This is the base plate of an 80 kg (loaded) indoor robot; 3,000 a year. Origin at its centre, x left, y rear, underside 85 mm above the floor.

Below it:
- castors at (±94,±161), each four M6 on a 45 square
- suspension forks at (±157,−108), each with M8 screws at x ±9 and 3 mm pins at x ±20 from its middle
- M4 buffers at (±157,−140)
- covers, M5 at (±46,±222) and (±180,±140)

Above it:
- M8 posts at (±142,±145)
- battery tray and straps, M5 at (±50,±153) and (±25,±153)
- M12 x 1 floor sensors at (±70,±212)

The wheels, 170 x 45, turn at x ±190 about y 0, level with the underside. Their 12 mm arms pass through at x ±157, y −80 to 122, spring seats 34 across at (±157,106), and motor leads at x ±112 near y 0. Other cables pass the front and rear edges within x ±20. The covers leave a radius of 249.

Everything hangs on or stands on this plate, so one flat piece sets all the positions. I laser cut it from 8 mm S235, then drill and tap it in a jig. The thickness gives M6 castor screws 8 mm of thread, so no nuts are needed under the battery. Posts and forks get 9 mm clearance holes, and the forks' pins fix their place.

The disc is 472 mm across, 13 mm inside the covers. Each wheel well opens to the rim, as less than 10 mm of plate would be left beside the tyre's ends. A wheel with its arm comes in from below. A step inward to x 98 lets the motor leads rise, and a bay at the rear clears the spring.

The wells leave a waist 196 mm wide. Even half the robot's weight hung 145 mm out gives 392 × 145 / 2,090 = 27 MPa there. Notches 52 mm wide at front and rear pass the cables. Powder coat protects it from wet floors.

The part in CadQuery (millimetres):

```python
"""Chassis."""

import cadquery as cq

SIDES = (1, -1)
CLEAR = {2: 2.4, 3: 3.4, 3.5: 4, 4: 4.5, 4.2: 4.6, 5: 5.5, 6: 6.6, 8: 9}
CASTOR_PITCH = 45
CASTORS = [(s * 94, t * 161) for t in (-1, 1) for s in SIDES]
PLATE_R = 236
CHASSIS_T = 8
NOTCH_X, NOTCH_Y = 26, 196  # cable ways at both ends of the chassis
LOW_TABS = [(s * x, y) for s in SIDES for x, y in ((46, 222), (180, 140))]  # of the rear shell; the front one's are mirrored
POSTS = [(s * 142, t * 145) for s in SIDES for t in SIDES]
ARM_X = 157
PIVOT_Y = -108
FORK_SCREW_X = 9
FORK_PIN_X = 20
FORK_PIN_D = 3
BUFFER_Y = -140
TRAY_END_Y = 161
STRAP_SCREWS, TRAY_SCREWS = ([(s * x, t * (TRAY_END_Y - 8)) for t in SIDES for s in SIDES] for x in (25, 50))
DROP_SENSORS = [(s * 70, t * 212) for t in (-1, 1) for s in SIDES]


def grid(centre, dx, dy):
    return [(centre[0] + s * dx / 2, centre[1] + t * dy / 2) for s in SIDES for t in SIDES]


def prism(corners, height):
    """An upright prism through corners (x, y) or (x, y, radius)."""
    body = cq.Workplane("XY").polyline([c[:2] for c in corners]).close().extrude(height)
    for x, y, radius in (c for c in corners if len(c) == 3):
        body = body.edges("|Z").edges(cq.selectors.NearestToPointSelector((x, y, height / 2))).fillet(radius)
    return body


CASTOR_SCREWS = [p for at in CASTORS for p in grid(at, CASTOR_PITCH, CASTOR_PITCH)]
PIVOT_BLOCK_SCREWS, FORK_PINS = ([(s * ARM_X + t * x, PIVOT_Y) for s in SIDES for t in SIDES] for x in (FORK_SCREW_X, FORK_PIN_X))
SKIRT_SCREWS = [(x, way * y) for way in SIDES for x, y in LOW_TABS]

plate = cq.Workplane("XY").circle(PLATE_R).extrude(CHASSIS_T)

# wheel wells and cable ways
well = prism(
    [(250, -94), (147, -94, 5), (147, -22, 5), (98, -22, 8), (98, 34, 8), (135, 34, 5), (135, 128, 14), (179, 128, 14), (179, 96, 5), (250, 96)],
    CHASSIS_T,
)
notch = cq.Workplane("XY").box(2 * NOTCH_X, 100, CHASSIS_T, centered=(True, True, False)).edges("|Z").fillet(8)
plate = plate.cut(well).cut(well.mirror("YZ"))
for s in SIDES:
    plate = plate.cut(notch.translate((0, s * (NOTCH_Y + 50), 0)))

# pairs of a diameter and its places
for d, places in [
    (6, CASTOR_SCREWS),
    (5, SKIRT_SCREWS + STRAP_SCREWS + TRAY_SCREWS),
    (4, [(s * ARM_X, BUFFER_Y) for s in SIDES]),
    (12, DROP_SENSORS),
    (FORK_PIN_D, FORK_PINS),
    (CLEAR[8], POSTS + PIVOT_BLOCK_SCREWS),
]:
    plate = plate.faces(">Z").workplane(origin=(0, 0, CHASSIS_T)).pushPoints(places).hole(d)

result = plate
```
